This part stands on the robot's turntable and holds the outer side of the spring balancer and of an arched bridge.

Datum: the balancer's trunnion axis at its mid-plane; X forward, Y up, Z outward, which is to the robot's left (so a left-handed set), in mm.

- Trunnion: pin of 40 along Z, supported from Z = 147 to 182. Its 80 mm head bears at 182, with four M5 on a 65 circle.
- Turntable: pad at Y = -273, X 72 to 500, Z 145 to 221. M20 threads at X = 192 and 357, Z = 199; 12 mm pins at X = 122 and 442, Z = 166.
- Bridge: foot at Y = 103, X -5 to 125. M12 at X = 20 and 100, 10 mm pin at X = 60, all at Z = 169.

The trunnion pulls forward with 12 kN. In a crash the bridge adds 26 kN, forward and down at 42° from vertical, through X = 150, Y = 334. 300 a year.

Pad, trunnion and bridge lie almost in one plane, so a flat upright plate joins them directly. I cast it in ductile iron, 30 mm thick, from Z = 151 to 181. At 300 a year a sand pattern pays, and it gives the bosses and the curved outline at no extra work.

The narrowest place is just under the bridge, about 135 mm wide. The crash load bends it there with 6.2 kN m; over 30 x 135²/6 mm³ that is about 70 MPa, low for this iron. Below, the plate widens to a foot some 400 mm long, against tipping.

The M20 screws lie outside the plate, so two bosses, 52 mm high, stand on its outer face for them. The trunnion has a round boss, bored 40 over 35 mm.

Foot, bridge seat and boss faces are milled. Three 9 mm holes are to hold the casting on the machine's table. The front one lies at X = 412, 33 mm from the side of the front M20 boss. At X = 382 it would lie only 3 mm from that side and cut 1 mm into the boss, and neither the 13 mm head of an M8 screw nor a rest would have room on that face.

The part in FreeCAD (millimetres):

```python
"""Far bracket, drawn about the robot's shoulder axis: x forward, y up, z inward.
The brief's datum lies at x = -712, y = -25, z = -69, and its Z runs the opposite way."""

import math
import FreeCAD as App
import Part
from FreeCAD import Vector

UP = (0, 0, 1)
DOWN = (0, 0, -1)
NORTH = (0, 1, 0)
SOUTH = (0, -1, 0)
DRAFT = 1.2  # degrees, on sand castings
STOCK = 3
REAM_STOCK = 0.3
DOWEL = (12, 30)
DRIVE_DOWEL = (10, 24)
EDGE_BREAK, CHAMFER_OFF = 0.5, 0.8  # on cut edges that a hand meets
TOOLING_D = 9  # holes by which a casting is screwed to the machine's table
PITCH = {3: 0.5, 4: 0.7, 5: 0.8, 6: 1, 8: 1.25, 10: 1.5, 12: 1.75, 16: 2, 20: 2.5}
TAP_DRILL = {3: 2.5, 4: 3.3, 5: 4.2, 6: 5, 8: 6.8, 10: 8.5, 12: 10.2, 16: 14, 20: 17.5}
CLEAR = {3: 3.4, 4: 4.5, 5: 5.5, 6: 6.6, 8: 9, 10: 11, 12: 13.5, 16: 17.5, 20: 22}


def polar(r, angle, centre=(0, 0)):
    return centre[0] + r * math.cos(math.radians(angle)), centre[1] + r * math.sin(math.radians(angle))


def circle_of(pcd, count, start=0, centre=(0, 0)):
    return [polar(pcd / 2, start + 360 * k / count, centre) for k in range(count)]


def level(points, z):
    return [(x, y, z) for x, y in points]


def rounded(x0, x1, y0, y1, r):
    """The path of a rectangle with round corners."""
    return [(x1 - r, y0 + r, r), (x1 - r, y1 - r, r), (x0 + r, y1 - r, r), (x0 + r, y0 + r, r)]


def arcs(path, inset=0.0):
    """An outline runs anticlockwise round circles (x, y, r), hollow where r is negative, on their common tangents.
    Gives start, middle and end of each arc."""
    headings = []
    for a, b in zip(path, path[1:] + path[:1]):
        sine = (a[2] - b[2]) / math.dist(a[:2], b[:2])
        headings.append(math.atan2(b[1] - a[1], b[0] - a[0]) + math.asin(sine))
    found = []
    for (x, y, r), first, last in zip(path, headings[-1:] + headings, headings):
        sweep = (last - first) % math.tau if r >= 0 else -((first - last) % math.tau)
        found.append([(x + (r - inset) * math.sin(t), y - (r - inset) * math.cos(t)) for t in (first, first + sweep / 2, first + sweep)])
    return found


def outline(path, z=0.0, inset=0.0):
    if len(path) == 1:
        x, y, r = path[0]
        return Part.Wire([Part.makeCircle(r - inset, Vector(x, y, z))])
    parts, edges = arcs(path, inset), []
    for (start, middle, end), after in zip(parts, parts[1:] + parts[:1]):
        edges.append(Part.Arc(Vector(*start, z), Vector(*middle, z), Vector(*end, z)).toShape())
        edges.append(Part.makeLine(Vector(*end, z), Vector(*after[0], z)))
    return Part.Wire(edges)


def drafted(path, z0, z1, widest, low=0, high=0, draft=DRAFT):
    """A cast body from z0 to z1, which leans in from the level widest; low and high round its two ends."""
    levels = [z0, widest, z1] if z0 < widest < z1 else [z0, z1]
    solid = Part.makeLoft([outline(path, z, abs(z - widest) * math.tan(math.radians(draft))) for z in levels], True, True)
    for radius, z in ((low, z0), (high, z1)):
        if radius:
            solid = solid.makeFillet(radius, [e for e in solid.Edges if abs(e.CenterOfMass.z - z) < 1e-4])
    return solid


def block(low, high):
    return Part.makeBox(*(b - a for a, b in zip(low, high)), Vector(*low))


def spun(profile):
    """A body of revolution about z, from points (r, z)."""
    points = [Vector(r, 0, z) for r, z in profile]
    return Part.Face(Part.makePolygon(points + points[:1])).revolve(Vector(0, 0, 0), Vector(0, 0, 1), 360)


def placed(tool, at, along):
    """Copies of a tool at the given points, with its z turned to along."""
    turn = App.Rotation(Vector(0, 0, 1), Vector(*along))
    return [tool.transformed(App.Placement(Vector(*p), turn).toMatrix()) for p in at]


def drilled(at, along, d, depth, tap=0, thread=0, reamed=False):
    r = d / 2
    major = [(tap / 2, -1), (tap / 2, thread), (r, thread)] if tap else [(r, -1)]
    if reamed:
        r -= REAM_STOCK / 2
        major += [(d / 2, depth - 0.5), (r, depth - 0.5)]
    return placed(spun([(0, -1), *major, (r, depth), (0, depth + 0.6 * r)]), at, along)


def bored(at, along, d, depth, lead=0):
    r = d / 2
    mouth = [(r + lead, 0), (r, lead)] if lead else [(r, 0)]
    return placed(spun([(0, 0), *mouth, (r, depth), (0, depth)]), at, along)


def tapped(at, along, size, thread):
    return drilled(at, along, TAP_DRILL[size], thread + 3 * PITCH[size], size, thread)


def dowel_holes(at, along, dowel):
    return drilled(at, along, dowel[0], dowel[1] / 2 + 1, reamed=True)


def cast_rim(x, y, r, z, way, widest, draft=DRAFT):
    """Breaks the edge where a drafted round boss is faced at z; way points into the metal."""
    r -= abs(z - widest) * math.tan(math.radians(draft))
    z0, z1 = z - way * EDGE_BREAK, z + way * (EDGE_BREAK + CHAMFER_OFF)
    return spun([(r - 2 * EDGE_BREAK, z0), (r + CHAMFER_OFF, z0), (r + CHAMFER_OFF, z1)]).translated(Vector(x, y, 0))


WAIST_Z = 995  # the turntable's underside
SHOULDER = (440, 1410)
TRUNNION = (-712, -25)  # from the shoulder
PIN_PCD = 65


def lug_cuts(at, z, bore, thick, face=104, head=104):
    """Faces, bore and screws of a lug whose pin head bears at z, and whose pin points up."""
    return [*bored([(*at, z - STOCK)], UP, head, STOCK),
            *bored([(*at, z)], UP, bore, thick + STOCK + 1, 1),
            *bored([(*at, z + thick + STOCK)], DOWN, face, STOCK),
            *tapped(level(circle_of(PIN_PCD, 4, 45, at), z), UP, 5, 14)]


PAD_Z = 117
FAR_DOWELS = [(-150, 235), (170, 235)]
FAR_BOLTS = [(-80, 268), (85, 268)]
FOOT_Y = WAIST_Z + PAD_Z - SHOULDER[1]
BALANCER_Z = -69
BRACKET_Z, TRUNNION_LUG, TRUNNION_D, TRUNNION_BOSS_R = (82, 112), (78, 113), 40, 46  # heights of the bracket on the balancer's other side; this one lies mirrored about the balancer
BRIDGE_Y, BRIDGE_X, BRIDGE_BOLT_Z = 78, (-717, -587), 100
BRIDGE_BOLT_X = (BRIDGE_X[0] + 25, BRIDGE_X[1] - 25)
BRACKET_TOP = [(BRIDGE_X[1] - 10, BRIDGE_Y - 6, 10), (BRIDGE_X[0] + 10, BRIDGE_Y - 6, 10), (BRIDGE_X[0] - 8, 56, -8), (*TRUNNION, 72)]
FAR_BRACKET_PATH = [(-628, FOOT_Y + 5, 10), (-228, FOOT_Y + 5, 10), (-527, -411, 300), (-441, 51, -140), *BRACKET_TOP]
FAR_BOSS_W, FAR_BOSS_H = 44, 52
FAR_TOOLING = [(-590, -250), (-300, -265), (-630, -70)]  # clear of the M20 bosses, so that a screw's head or a rest has room


def mirrored(z):
    return 2 * BALANCER_Z - z


def on_foot(points):
    """Points (x, y) of the turntable's pad, in this bracket's axes."""
    return [(x - SHOULDER[0], FOOT_Y, -y) for x, y in points]


def bridge_seat(z0, z1, bolts):
    return [block((BRIDGE_X[0] - 4, BRIDGE_Y, z0 - 1), (BRIDGE_X[1] + 4, BRIDGE_Y + 6, z1 + 1)),
            *tapped([(x, BRIDGE_Y, bolts) for x in BRIDGE_BOLT_X], SOUTH, 12, 29),
            *dowel_holes([(sum(BRIDGE_X) / 2, BRIDGE_Y, bolts)], SOUTH, DRIVE_DOWEL)]


TRUNNION_LUG_T, FAR_PARTING = TRUNNION_LUG[1] - TRUNNION_LUG[0], mirrored(BRACKET_Z[0]) - 6
FAR_PILOTS = drilled(level(FAR_TOOLING, mirrored(BRACKET_Z[0])), DOWN, TOOLING_D, 31)
FAR_CUTS = [*lug_cuts(TRUNNION, mirrored(TRUNNION_LUG[1]), TRUNNION_D, TRUNNION_LUG_T),
            *bridge_seat(mirrored(BRACKET_Z[1]), mirrored(BRACKET_Z[0]), mirrored(BRIDGE_BOLT_Z)),
            block((-640, FOOT_Y - 7, -291), (-214, FOOT_Y, mirrored(BRACKET_Z[0]) + 1)),
            *[block((x - 26, FOOT_Y + FAR_BOSS_H, -291), (x + 26, FOOT_Y + FAR_BOSS_H + 6, -251)) for x, _, _ in on_foot(FAR_BOLTS)],
            *drilled(on_foot(FAR_BOLTS), NORTH, CLEAR[20], FAR_BOSS_H + 1),
            *dowel_holes(on_foot(FAR_DOWELS), NORTH, DOWEL),
            cast_rim(*TRUNNION, TRUNNION_BOSS_R, mirrored(TRUNNION_LUG[0]), -1, FAR_PARTING)]


def far_bracket_casting():
    bracket = drafted(FAR_BRACKET_PATH, mirrored(BRACKET_Z[1]), mirrored(BRACKET_Z[0]), FAR_PARTING, 4, 4)
    bosses = [drafted([(*TRUNNION, TRUNNION_BOSS_R)], mirrored(TRUNNION_LUG[1]) - STOCK, mirrored(TRUNNION_LUG[0]) + STOCK, FAR_PARTING)]
    for x, _, z in on_foot(FAR_BOLTS):
        bosses.append(drafted(rounded(x - FAR_BOSS_W / 2, x + FAR_BOSS_W / 2, FOOT_Y - 4, FOOT_Y + FAR_BOSS_H + 4, 7), z - 20, FAR_PARTING - 4, FAR_PARTING - 4, low=4))
    for boss in bosses:
        bracket = bracket.fuse(boss).removeSplitter()
    return bracket.cut(Part.makeCylinder((TRUNNION_D - 10) / 2, 70, Vector(*TRUNNION, -270)))


piece = far_bracket_casting()
for cutter in FAR_CUTS + FAR_PILOTS:
    piece = piece.cut(cutter)

result = piece.removeSplitter()
Part.show(result)
```
